An 18 mm brass ball, 26 g, seems to float beside the bulb of an ornamental lamp, with its centre 175 mm above the deck; this piece holds it there. At the bottom it is soldered into a foot whose 2.3 mm hole runs from the deck's top to 7 mm below. At the top the ball has an M2.5 hole, 7.5 mm deep, starting from a small flat 8.8 mm below its centre. A duster may push the ball sideways with 1 N. The rod should look as thin as possible, and 100 are made a year.

A thin upright with a weight on top is worst stressed where it leaves its foot, so I keep that end plain, without a thread to weaken it. The piece is hard-drawn brass wire, C260, 2.2 mm across and 179.2 mm long: 7 mm in the foot, 166.2 mm in the open and 6 mm in the ball.

A push of 1 N at the ball bends the root with 175 N·mm. On a section modulus of 1.05 mm³ that is 167 MPa, which hard wire takes and springs back from. It does sway about 14 mm, the price of looking so thin.

The thread at the top is rolled, not cut. Rolling raises the crests of 2.2 mm wire to the 2.5 mm that the ball needs, so the rod is nowhere turned down. In its foot the wire has 0.05 mm all round for solder. It is darkened after soldering.

The part in FreeCAD (millimetres):

```python
"""Long rod, upright; z = 0 is its lower end, 7 mm below the deck's top."""

import math
import FreeCAD as App
import Part
from FreeCAD import Vector

WIRE_D = 2.2
WIRE_FOOT_L = 7
BALL_D = 18
ROD_THREAD = 2.5
ROD_GRIP = 6
BALL_SEAT = math.sqrt(BALL_D ** 2 - (ROD_THREAD + 1) ** 2) / 2  # from a ball's centre to the small flat round its hole
REAR_BALL = (-25, 37, 175)


def rod_length(ball):
    return WIRE_FOOT_L + ball[2] - BALL_SEAT + ROD_GRIP


length = rod_length(REAR_BALL)

wire = Part.makeCylinder(WIRE_D / 2, length - ROD_GRIP)
thread = Part.makeCylinder(ROD_THREAD / 2, ROD_GRIP, Vector(0, 0, length - ROD_GRIP))  # rolled thread

result = wire.fuse(thread)
Part.show(result)
```
